Our industrial wall socket has a lid that must shut by itself and press its foam seal home. I need the spring for it, 100,000 a year.

The lid opens 110°. Shut, the seal asks for at least 150 N mm about the hinge. Lifting it at the nose, 79 mm from the hinge, may take 10 N at most.

The spring sits round a 10.2 mm arbor on the hinge axis, with 22.4 mm between the lid's knuckles and 15.3 mm in diameter under its arm. With the lid shut, its bearing faces lie in one plane, 7.05 mm from the axis toward the mouth's centre: a 1.9 mm groove in the socket body, 7.5 to 14.3 mm behind the axis, and a wall of the lid, to 9.5 mm in front. The groove lies 10.1 mm left of middle, seen from the front, hinge up. Expect splashes.

The torque has a floor of 150 N mm shut and a ceiling of 10 × 79 = 790 N mm open. A torsion spring of 301 stainless wire fits round the arbor and stands the splashes.

The wire is 1.6 mm, in 12 coils of 12.5 mm mean diameter with the lid shut. The rate is 185,000 × 1.6⁴ / (64 × 12.5 × 12) = 126 N mm per radian. Fitted with 110° of preload, it gives about 240 N mm shut and 485 wide open, or 6.1 N at the nose. Wire of 1.4 mm would give only 142 N mm shut.

Wide open, the bending stress is 32 × 485 / (π × 1.6³) = 1,200 MPa. Six coils with the same shut torque would reach about 1,800 MPa.

The coil is left-handed, so opening the lid winds it tighter. Its legs are 14 mm in the groove and 9.5 mm on the lid.

CAD program (CadQuery, mm):

```python
"""Lid spring, drawn as fitted, with the lid 78° open.

Free, it is wound 188° less: 11.7 coils of about 13 mm mean diameter.
The origin is on the hinge's axis, midway along the coil; x runs along
the axis, y away from the mouth's centre and z out of the mouth.
"""

import math
import cadquery as cq

LID_POSE = 78
WIRE = 1.6
COIL_R = 6.25
COILS = 12
COIL_PITCH = 1.65
BODY_LEG = 14
LID_LEG = 9.5
WRAP = 360 * COILS + LID_POSE
COIL_L = COIL_PITCH * WRAP / 360


def spring_path():
    """Body leg, coils and lid leg, about the hinge's axis."""
    axis = cq.Plane(origin=(-COIL_L / 2, 0, 0), xDir=(0, -1, 0), normal=(1, 0, 0))
    helix = cq.Wire.makeHelix(COIL_PITCH, COIL_L, COIL_R, lefthand=True)
    coil = helix.moved(axis.location).Edges()[0]
    start, end = coil.positionAt(0), coil.positionAt(1)
    pose = math.radians(LID_POSE)
    lid_leg = cq.Vector(0, math.sin(pose), math.cos(pose)) * LID_LEG
    return cq.Wire.assembleEdges([
        cq.Edge.makeLine(start - cq.Vector(0, 0, BODY_LEG), start),
        coil,
        cq.Edge.makeLine(end, end + lid_leg),
    ])


# Its legs push the coil against one side of the arbor; drawn centred
path = spring_path()
spring = (
    cq.Workplane("XY", origin=(-COIL_L / 2, -COIL_R, -BODY_LEG))
    .circle(WIRE / 2)
    .sweep(path, isFrenet=True, transition="transformed")
)

result = spring
```
